The operator steers a lifting manipulator by an upright grip, pinned to a 16 mm shaft that slides up and down with it. Two of these parts, one above and one below the hand, carry the shaft's guides. The datum is the face of the handle frame's upright, a 40 mm square tube.

- Shaft axis: 55 mm from the datum, parallel to the upright.
- Hand guard: a steel strip 40 mm wide, its inner face at 122 mm. It must be tied to the upright here.
- Guide: a plastic bush, 22.08 mm outside, pressed in along the shaft's axis and supported over at least 40 mm.
- The sides that face the grip are 191 mm apart. On the shaft's axis, a valve's plunger begins 56 mm behind that side at the lower part and 90 mm behind it at the upper.
- Hand force: up to 300 N on the grip. Across the shaft both parts share it; along the shaft one takes it all, as the grip stops against that part's guide.
- Make 60 a year.

A guide supported over 40 mm suggests a deep part, but only its two ends need to hold the bush. A hollow section 50 mm deep does that. The bush passes through both walls and is held at the top and the bottom, at least 6 mm clear of the valve's plunger behind.

The section is 50 × 40 × 3 mm. Its 40 mm width matches the upright and the guard strip, so the welds lie flush and no edge catches a glove. At the end of the grip's travel one rail takes all 300 N at 55 mm, 16.5 N m. That stresses the tube to under 3 N/mm², which is nothing for S235.

Both ends are square saw cuts, 122 mm apart, and the rail itself ties the guard to the upright. The bush's holes are reamed to 22 mm through both walls in one pass, 55 mm from the upright, so they line up. That leaves 38 mm between a 34 mm grip and the upright, and 50 mm to the guard for the knuckles. An 8 mm cross hole also passes through the side walls.

CAD program (build123d, mm):

```python
"""Handle rail. z runs from the upright's face to the guard, x along the shaft."""

import math
from build123d import *

SPOT_D = 8
ARM = (60, 40, 4)
DROP_X = -305
BAR = (40, 100, 3)
BAR_X = DROP_X - ARM[0] / 2 - BAR[0] / 2
UPRIGHT = (40, 40, 3)
RAIL = (50, 40, 3)
RAIL_L = 122
HANDLE_X = -280
BUSH_D = 22
X, Y, Z = Vector(1, 0, 0), Vector(0, 1, 0), Vector(0, 0, 1)
UP = (Align.CENTER, Align.CENTER, Align.MIN)
COARSE = {4: 0.7, 5: 0.8, 6: 1, 8: 1.25, 10: 1.5, 12: 1.75, 16: 2}


def at(origin=(0, 0, 0), z=Z, x=None):
    """A place whose own z, and x if given, point the ways named."""
    if x is None:
        x = Y if abs(Vector(z).normalized().X) > 0.9 else X - Vector(z).normalized() * Vector(z).normalized().X
    return Location(Plane(origin=origin, x_dir=x, z_dir=z))


def hollow(section):
    w, h, wall = section
    with BuildSketch() as s:
        RectangleRounded(w, h, 2 * wall)
        RectangleRounded(w - 2 * wall, h - 2 * wall, wall, mode=Mode.SUBTRACT)
    return s.sketch


def hole(place, along, d, depth, kind="through", pitch=None):
    """One line of a hole table. kind: through, blind, ream, tap (through a wall), blind tap or mill."""
    return dict(at=Vector(place), along=Vector(along), d=d, depth=depth, kind=kind, pitch=pitch or COARSE.get(d))


def core(h):
    """Tap drill and its depth for a blind thread."""
    return round((h["d"] - h["pitch"]) * 10) / 10, h["depth"] + math.ceil(2 * h["pitch"])


def drill(table):
    """Cuts a hole table into the piece being built."""
    for h in table:
        with Locations(at(h["at"], h["along"])):
            Cylinder(h["d"] / 2, h["depth"], align=UP, mode=Mode.SUBTRACT)
            if h["kind"].startswith("blind"):
                d, depth = core(h) if h["kind"] == "blind tap" else (h["d"], h["depth"])
                Cylinder(d / 2, depth, align=UP, mode=Mode.SUBTRACT)
                with Locations((0, 0, depth)):
                    Cone(d / 2, 0, 0.3 * d, align=UP, mode=Mode.SUBTRACT)


RAIL_FROM = BAR_X + UPRIGHT[0] / 2
RAIL_HOLES = [hole((RAIL[0] / 2, 0, HANDLE_X - RAIL_FROM), -X, BUSH_D, RAIL[0], "ream"), hole((0, RAIL[1] / 2, HANDLE_X - RAIL_FROM), -Y, SPOT_D, RAIL[1])]
section = RAIL
length = RAIL_L
table = RAIL_HOLES

with BuildPart() as p:
    extrude(hollow(section), amount=length)
    drill(table)

result = p.part
```
